Water jets reach the back of a robot's elbow housing, where a flat cover closes the cable room. Please design the seal between them; 400 a year.

All points are (sideways from the centreline, height above the elbow axis), in mm. The cover's outline runs through (0, 38), (±62, 39.3), (±62, 130), (±48, 143), (±48, 204) and (0, 205), with 4 mm corner radii. Round flutes cut into that edge: 5.5 mm radius at (±65, 121) and 7 mm at (±49, 205).

Seven M4 screws stand at (±40, 196), (±54, 124), (±54, 48) and (0, 45). The housing's wall is 6 mm thick, with a 13 mm boss round each screw; along the bottom a rib makes its face 12 mm wide. The cover comes off for service, and the seal should not show outside it.

The joint is flat and opened for service, so a loose flat gasket does the job. It is cut from 1 mm NBR sheet of 40 Shore A. Sheet needs no mould, and rubber this soft closes under seven M4 screws. Tightening takes it to 0.8 mm, a fifth of its thickness.

The outline follows the cover but stays 1.5 mm inside it, and 1.5 mm clear of the flutes. That hides the rubber. Squeezed by a fifth, it keeps its volume and spreads to each side by an eighth of the width that is squeezed: 0.6 mm on the wall (4.5 mm) and 1.3 mm along the bottom (10.5 mm). With setbacks of only 0.5 mm it would spread 0.7 and 1.4 mm, and stand 0.2 to 0.9 mm out of the joint.

The frame is 12.5 mm wide rather than the wall's 6 mm. That carries it round the screw holes, which stand 7 to 9 mm in from the cover's edge, and keeps it in one piece for handling. Screw holes are 4.5 mm. The narrowest land is 2.0 mm, between each upper flute and its screw hole; this is the place to watch when fitting.

CAD program (CadQuery, mm):

```python
"""Rear gasket."""

import math
import cadquery as cq


def grid(us, vs):
    return [(u, v) for u in us for v in vs]


CLEAR = {3: 3.4, 4: 4.5, 5: 5.5, 6: 6.6, 8: 9, 12: 13.5}
DRAFT = math.tan(math.radians(1.2))  # slope of the housing's roof and floor
GASKET = 1
SETBACK = 1.5  # from the cover's edge and flutes; the squeezed rubber spreads by up to 1.3
ELBOW_Y, ELBOW_TOP_Y, ELBOW_STEP, ELBOW_TOP = 62, 48, (130, 143), 205
ELBOW_SILL = 38
FLUTES = [(65, 121, 5.5), (49, 205, 7)]
REAR_SCREWS = [*grid((-40, 40), (196,)), *grid((-54, 54), (124, 48)), (0, 45)]


def elbow_section(bottom, wall=0):
    """Across the forearm: wide below, narrow above a sloping step; roof and floor have draft."""
    low, high = ELBOW_STEP
    side = [
        (ELBOW_Y - wall, bottom + wall + DRAFT * ELBOW_Y),
        (ELBOW_Y - wall, low - 0.4 * wall),
        (ELBOW_TOP_Y - wall, high - 0.4 * wall),
        (ELBOW_TOP_Y - wall, ELBOW_TOP - wall - DRAFT * ELBOW_TOP_Y),
    ]
    return [(0, bottom + wall), *side, (0, ELBOW_TOP - wall), *((-y, z) for y, z in reversed(side))]


def elbow_plate(wall):
    """The section as a plate, rounded at all corners but the ridges in the middle."""
    return (
        cq.Workplane("XY")
        .polyline(elbow_section(ELBOW_SILL, wall))
        .close()
        .extrude(GASKET)
        .edges("|Z")
        .filter(lambda e: abs(e.Center().x) > 1)
        .fillet(4)
    )


piece = elbow_plate(SETBACK).cut(elbow_plate(14))

for y, z, r in FLUTES:
    piece = piece.cut(
        cq.Workplane("XY").pushPoints([(-y, z), (y, z)]).circle(r + SETBACK).extrude(GASKET)
    )

screw_holes = cq.Workplane("XY").pushPoints(REAR_SCREWS).circle(CLEAR[4] / 2).extrude(GASKET)

result = piece.cut(screw_holes)
```
